Along each long side of a mobile robot a lit strip shows its state through the slot between skirt and top cover. Heights are from the chassis plate's top, depths inward from the skirt's face. The skirt ends at a height of 18.7 mm and the cover begins at 51.7 mm. The plate starts at a depth of 43 mm and has M4 threads at 70 mm, in the middle and 245 mm to either side. Safety scanners send beams along the slot at a depth of 54 mm, and nothing may stand in them. The part carries an adhesive LED strip 640 x 12 x 2.5 mm that shines outward. Its leads go inward, 108 mm right of the middle on one side of the robot and 140 mm left on the other. At one end a corner piece begins 337 mm from the middle, at the other a scanner 346 mm from it. 200 are needed a year.

One constant section does every job here, so it is extruded in translucent acrylic, sawn to 670 mm and drilled.

A 3 mm back wall at a depth of 62 mm carries the LED strip. In front of it stands the 2 mm lit wall, its face at 55 mm, just behind the scanners' beams. The 5 mm between the walls takes the 2.5 mm strip. Both walls end 3 mm above the cover's lower edge, so no gap shows. A 3 mm ledge runs outward 0.6 mm above the skirt and closes the view into the base.

The foot lies on the chassis plate with three 4.5 mm holes. Both lead holes, 6.5 mm wide, are in every piece, so one part fits left and right.

CAD program (build123d, mm):

```python
"""Side light band.

x runs along it from its middle, to the right as seen from outside; y is the depth inward from the skirt's face.
z is the height above the floor: the chassis plate's top, from which the brief measures, is at CHASSIS_TOP.
"""

from build123d import *

CLEAR = {2: 2.2, 2.5: 2.9, 3: 3.4, 4: 4.5, 5: 5.5, 6: 6.6, 8: 9, 12: 13}
HANGING = (Align.CENTER, Align.CENTER, Align.MAX)
SKIRT_TOP = 180
BAND_T = 3
BAND_FACE = 55
BAND_LIT = 2
BAND_DEPTH = 62
BAND_TOP = 216
BAND_FOOT = 10
SIDE_BAND = 670
STRIP_Z = 198
STRIP_HOLE = 6.5
SIDE_STRIP_LEADS = (108, -140)
SIDE_BAND_SCREWS = (-245, 0, 245)
HEAVY_SHEET = 4.76
CASTER_H = 156.5
CHASSIS_TOP = CASTER_H + HEAVY_SHEET


def sunk(d, depth):
    Cylinder(d / 2, depth, align=HANGING, mode=Mode.SUBTRACT)


LEDGE_LOW, LEDGE_TOP = SKIRT_TOP + 0.6, SKIRT_TOP + 0.6 + BAND_T
BAND_SECTION = [(BAND_DEPTH, CHASSIS_TOP), (BAND_DEPTH + BAND_T + BAND_FOOT, CHASSIS_TOP), (BAND_DEPTH + BAND_T + BAND_FOOT, CHASSIS_TOP + BAND_T),
                (BAND_DEPTH + BAND_T, CHASSIS_TOP + BAND_T), (BAND_DEPTH + BAND_T, BAND_TOP), (BAND_DEPTH, BAND_TOP), (BAND_DEPTH, LEDGE_TOP),
                (BAND_FACE + BAND_LIT, LEDGE_TOP), (BAND_FACE + BAND_LIT, BAND_TOP), (BAND_FACE, BAND_TOP), (BAND_FACE, LEDGE_TOP),
                (6, LEDGE_TOP), (6, LEDGE_LOW), (BAND_DEPTH, LEDGE_LOW)]
BAND_SCREW = BAND_DEPTH + BAND_T + BAND_FOOT / 2
length = SIDE_BAND
screws = SIDE_BAND_SCREWS
leads = SIDE_STRIP_LEADS

with BuildPart() as band:
    with BuildSketch(Plane.YZ):
        Polygon(BAND_SECTION, align=None)
    extrude(amount=length / 2, both=True)
    with Locations([(u, BAND_SCREW, CHASSIS_TOP + BAND_T) for u in screws]):
        sunk(CLEAR[4], BAND_T)
    with Locations([Pos(u, BAND_DEPTH + BAND_T, STRIP_Z) * Rot(-90, 0, 0) for u in leads]):
        sunk(STRIP_HOLE, BAND_T)

result = band.part
```
